The engine of a rotary mower stands on a 3 mm steel deck and shakes it 50 times a second. Two 25 mm square cross ribs already lie on the deck, in front of the engine's feet and behind them, with their centre lines 200 mm apart. A fore-and-aft tie is wanted on each side of the engine to close these ribs into a frame. The engine's feet reach 101 mm to each side of its shaft, and its starter hangs 30 mm above the deck. Heat, wet grass and vibration are the surroundings. At two per machine, that makes 1,600 a year.

What counts here is stiffness against bending, within 30 mm of height. A sawn length of S235 square tube, 25 × 25 × 1.5 mm, has a second moment of about 12,000 mm⁴. A strip of the 3 mm deck of the same width has 56 mm⁴, so the tie adds more than two hundred times its stiffness for little mass.

At 25 mm high it is flush with the ribs and leaves 5 mm below the starter. Flat sides give it a full seat on the deck and a straight weld.

The length is 200 - 25 = 175 mm, so both ends butt square against the ribs' faces. Two plain saw cuts finish the piece: no notches or holes.

The model, in CadQuery:

```python
"""Deck tie."""

import cadquery as cq

DECK_RIB = (25, 25, 1.5)
DECK_RIB_Y = (-150, 50)
DECK_TIE_L = DECK_RIB_Y[1] - DECK_RIB_Y[0] - DECK_RIB[0]


def box_tube(w, h, wall, length):
    """Rectangular tube along y from the origin, w across x."""
    outer = cq.Workplane("XZ").rect(w, h).extrude(-length).edges("|Y").fillet(2 * wall)
    bore = (
        cq.Workplane("XZ")
        .rect(w - 2 * wall, h - 2 * wall)
        .extrude(-length)
        .edges("|Y")
        .fillet(wall)
    )
    return outer.cut(bore)


result = box_tube(*DECK_RIB, DECK_TIE_L)
```
